The high-voltage lead enters a static-eliminator bar through this part, which anchors it and holds poured silicone round the place where its screen stops. The part fits an earthed 15 mm bore with a 3.2 mm keyway reaching 9.5 mm from the axis. All lengths count outward from the inner face of an 8 mm rubber buffer, which needs a floor at 9 mm. An M4 screw crosses the keyway at 11.5 mm, its tip 7 mm from the axis. The lead's 6 mm jacket and screen end at 17.5 mm, and only its 4.5 mm core runs on inward, at 5.6 kV. The bar ends at 27.5 mm. A cable gland, M10 × 1 with 7 mm of thread, seats at 31.5 mm, under a boot 15.2 mm wide inside. The lead may be pulled with 50 N, and the buffer adds up to 13 N. Yearly need: 2,000.

A pull on the lead goes through the gland into this block and must end in the cross screw. A key 2.9 mm wide therefore stops against the screw's side. At its root, 2.9 × 6.5 mm, 63 N makes 3.3 MPa of shear, which rigid PVC carries. Past the key, a flat clears the screw's tip by 0.5 mm.

PVC also insulates, and self-bonding silicone holds to it. The part is injection moulded, with the M10 thread formed on a core that unscrews.

Inside, a 10.6 mm socket takes the buffer. A 2.5 mm floor with a 4.2 mm hole squeezes the core and keeps the liquid silicone in. The well beyond is 8.6 mm across and 12 mm long, so 6 mm of silicone covers the bare core and 6 mm the jacket.

A 13 mm neck carries the gland 4 mm outside the bar and fits inside the boot. The wall over the thread is 1.3 mm at its thinnest, beside the flat.

CAD program (build123d, mm):

```python
"""Entry block.

x runs outward from the block's inner face, which lies 3 mm out from the buffer's inner face; the key points to +y.
"""

from math import radians, tan
from build123d import *

LENGTH = 455
EMITTERS, PITCH = 20, 20
BORE = 15
KEYWAY_TO = 9.5
M4 = 4
END = LENGTH / 2
STOP_X = END - 16
CORE_D = 4.5
DRAFT = 0.5
ROOT_R = 0.4
LEAD_IN = 0.5
STACK_D = BORE - 0.3
WEB = 2
KEY_W, KEY_TO = 2.9, KEYWAY_TO - 0.4
STACK_END = EMITTERS * PITCH / 2
BUFFER_ROOM = 8
BUFFER_X = STACK_END + (WEB + BUFFER_ROOM) / 2
SOCKET_D, SOCKET_L = 10.6, 6  # takes the buffer
BLOCK_X = BUFFER_X + BUFFER_ROOM / 2 - SOCKET_L
SET_BACK = 1  # the block's wide part ends this far inside the bar's end
END_BLOCK_L = END - SET_BACK - BLOCK_X
SHOULDER = STOP_X - M4 / 2 - BLOCK_X  # a block's key ends here, against the side of its stop screw
FLAT_Y = 6.5  # a stop screw's head seats on the body with its tip clear of this flat
FLOOR = 2.5
ENTRY_WELL = 8.6
SEAL_D = CORE_D - 0.3  # each floor squeezes the soft core: it holds it in place and keeps the potting in
NECK_D, NECK_L = 13, 4  # carries the gland past an air plug that stands out of the bar's end beside the neck
ENTRY_BLOCK_L = END - BLOCK_X + NECK_L
GLAND_THREAD = 10
GLAND_DEPTH = 8


def taper(length, draft=DRAFT):
    """What the draft takes off a radius over this length."""
    return length * tan(radians(draft))


WELL_FROM, WELL_TO = SOCKET_L + FLOOR, ENTRY_BLOCK_L - GLAND_DEPTH
WELL_MOUTH_R = ENTRY_WELL / 2 + taper(WELL_TO - WELL_FROM)
SEAL = [(SOCKET_L, SEAL_D / 2 + LEAD_IN), (SOCKET_L + LEAD_IN, SEAL_D / 2),
        (WELL_FROM - LEAD_IN, SEAL_D / 2), (WELL_FROM, SEAL_D / 2 + LEAD_IN)]
SOCKET = [(0, STACK_D / 2), (0, SOCKET_D / 2), (SOCKET_L, SOCKET_D / 2 - taper(SOCKET_L))]
FROM_LEFT = (Align.MIN, Align.CENTER)


def corners(sketch, *places):
    return [sketch.vertices().sort_by_distance(place)[0] for place in places]


def key(length):
    """The rib that runs in the body's keyway."""
    root = STACK_D / 2 - 2 * LEAD_IN
    with BuildPart() as rib:
        with BuildSketch(Plane.YZ):
            with Locations((root, 0)):
                Rectangle(KEY_TO - root, KEY_W, align=FROM_LEFT)
        extrude(amount=length, taper=DRAFT)
    return rib.part


def screw_room(length):
    """The room over a block's flat; the stop screw stands just outside its shoulder."""
    with BuildPart() as room:
        with BuildSketch():
            Polygon((SHOULDER, FLAT_Y), (length, FLAT_Y - taper(length - SHOULDER)), (length, BORE), (SHOULDER, BORE), align=None)
        extrude(amount=BORE / 2, both=True)
    return room.part


neck = END_BLOCK_L
with BuildPart() as block:
    with BuildSketch() as half:  # socket, floor, potting well, gland thread and neck
        Polygon(*SOCKET, *SEAL, (WELL_FROM, ENTRY_WELL / 2), (WELL_TO, WELL_MOUTH_R),
                (WELL_TO, GLAND_THREAD / 2), (ENTRY_BLOCK_L, GLAND_THREAD / 2),
                (ENTRY_BLOCK_L, NECK_D / 2 - taper(ENTRY_BLOCK_L - neck)), (neck, NECK_D / 2),
                (neck, STACK_D / 2 - taper(neck)), align=None)
        fillet(corners(half, SOCKET[-1], (WELL_FROM, ENTRY_WELL / 2), (WELL_TO, GLAND_THREAD / 2), (neck, NECK_D / 2)), ROOT_R)
    revolve(axis=Axis.X)
    add(key(SHOULDER))
    add(screw_room(ENTRY_BLOCK_L), mode=Mode.SUBTRACT)

result = block.part
```
